We need the piece that joins a disposable pipette's barrel to a hand-held controller and houses its filter.

Datum is the barrel's square end face: 10 mm outside, 8.3 mm bore, clear polystyrene. The joint must be airtight, with nothing added. Stay within 10 mm inside the barrel and 25 mm outside it.

The controller's silicone nose narrows from 9.3 to 4.3 mm over 22 mm. It needs a smooth outside of 7.7 to 8.2 mm for at least 15 mm, and grips the last 7 mm or so.

The filter is a firm porous cylinder, 6.5 mm free diameter and 10 mm long, fitted from the mouth after joining. It wants 10 to 15% squeeze and must never fall into the barrel. Air at 30 kPa pushes it either way.

A 3 N side load acts on the pipette 208 mm below the datum, and mounting pushes with up to 20 N. Parts are irradiated. Make 5 million a year.

The stem comes first, because the controller seals on it. It tapers from 8.15 to 7.8 mm over 19 mm, which also serves as mould draft.

The piece is injection moulded in polystyrene, like the barrel, so that it can be welded ultrasonically. A spigot 8.15 mm at its root centres it, a 0.3 mm ridge melts against the barrel's wall, and the back of the collar takes the horn. A 10 mm lip at the seam matches the barrel.

The filter sits on a floor 3.7 mm inside the barrel, pierced by a 3.5 mm air hole, which holds it against blow-out. The bore narrows from 6.1 mm near the mouth to 5.6 mm at the floor, squeezing the filter by 11 to 14%. A chamfer opening to 7.1 mm leads it in.

Where the rubber takes hold, 3 N gives about 670 N mm on 33 mm³, or 20 MPa, under half of polystyrene's strength. The 2 mm thick collar may sink in moulding.

CAD program (build123d, mm):

```python
"""Mouthpiece. X runs up to the mouth from the weld face at 0.

The barrel's end face is at x = -0.3 until the ridge melts, then at 0.
"""

import math
from build123d import *

LENGTH = 230
DRAFT = 1  # on the short faces; stem and bore have their own taper, over 0.5 degree
BARREL_D, BARREL_LENGTH = 10, 170
BORE = 8.25  # the barrel's mean; it is widest at its ends
BORE_TAPER = 0.1
END_BORE = BORE + BORE_TAPER / 2
SPIGOT_D = END_BORE - 0.15  # at its root; the ridge's inward melt fills the gap round it
RIDGE_D = (BARREL_D + BORE) / 2  # the energy director meets the middle of the barrel's wall
RIDGE_HEIGHT, RIDGE_ROOT, RIDGE_CREST = 0.3, 0.5, 0.1  # as moulded; it melts flat in the weld
TIP_LENGTH = 37.2  # the piece at the barrel's other end, from its orifice to its weld face
MOUTH_LENGTH = LENGTH - TIP_LENGTH - BARREL_LENGTH - 2 * RIDGE_HEIGHT
LIP_LENGTH = 0.6  # the ring at the seam, as wide as the barrel
COLLAR_D, COLLAR_LENGTH = 9.8, 3.2
STEM_ROOT_D, STEM_END_D = 8.15, 7.8  # serological pipette mouth end, 8.0: wedges in a controller's rubber nose
CORNER_R, RIM_R = 0.3, 0.1
MOUTH_BORE, SEAT_D = 6.1, 5.6  # the bore narrows from the mouth to the plug's seat
MOUTH_CHAMFER = 0.5  # leads the plug in
MOUTH_SPIGOT, MOUTH_LEAD = 3.7, 0.6
STOP_D, STOP_LENGTH = 6.8, 1.1  # the pierced floor that the plug sits on
AIR_HOLE_D = 3.5


def half_section(*stations):
    """Half the section of a round body about X, from (x, diameter) stations."""
    Polygon((stations[-1][0], 0), *[(x, d / 2) for x, d in reversed(stations)], (stations[0][0], 0), align=None)


def drafted(d, length):
    """What is left of a diameter after that length of draft."""
    return d - 2 * length * math.tan(math.radians(DRAFT))


def corner(sketch, x, d):
    return sketch.vertices().sort_by_distance((x, d / 2, 0))[0]


def energy_director(x, way):
    """The weld ridge on the face at x; way is 1 or -1 along X."""
    with BuildPart() as ridge:
        with BuildSketch():
            with Locations((x, RIDGE_D / 2)):
                Polygon((0, -way * RIDGE_ROOT / 2), (way * RIDGE_HEIGHT, -way * RIDGE_CREST / 2),
                        (way * RIDGE_HEIGHT, way * RIDGE_CREST / 2), (0, way * RIDGE_ROOT / 2), align=None)
        revolve(axis=Axis.X)
    return ridge.part


def mouth_room():
    """The inside of the mouthpiece: air hole, floor, tapered bore and lead-in."""
    floor_x = -MOUTH_SPIGOT
    with BuildPart() as room:
        with BuildSketch() as section:
            half_section((floor_x - STOP_LENGTH, AIR_HOLE_D), (floor_x, drafted(AIR_HOLE_D, -STOP_LENGTH)),
                         (floor_x, SEAT_D), (MOUTH_LENGTH - MOUTH_CHAMFER, MOUTH_BORE),
                         (MOUTH_LENGTH, MOUTH_BORE + 2 * MOUTH_CHAMFER))
            fillet(corner(section, floor_x, SEAT_D), CORNER_R)
        revolve(axis=Axis.X)
    return room.part


guide = MOUTH_SPIGOT - MOUTH_LEAD
with BuildPart() as mouthpiece:
    with BuildSketch() as section:
        half_section((-MOUTH_SPIGOT - STOP_LENGTH, drafted(STOP_D, STOP_LENGTH)), (-MOUTH_SPIGOT, STOP_D),
                     (-guide, drafted(SPIGOT_D, guide)), (0, SPIGOT_D),
                     (0, drafted(BARREL_D, LIP_LENGTH)), (LIP_LENGTH, BARREL_D),
                     (LIP_LENGTH, COLLAR_D), (COLLAR_LENGTH, drafted(COLLAR_D, COLLAR_LENGTH - LIP_LENGTH)),
                     (COLLAR_LENGTH, STEM_ROOT_D), (MOUTH_LENGTH, STEM_END_D))
        fillet([corner(section, -MOUTH_SPIGOT, STOP_D), corner(section, COLLAR_LENGTH, STEM_ROOT_D)], CORNER_R)
        fillet(corner(section, MOUTH_LENGTH, STEM_END_D), RIM_R)
    revolve(axis=Axis.X)
    add(energy_director(0, -1))
    add(mouth_room(), mode=Mode.SUBTRACT)

result = mouthpiece.part
```
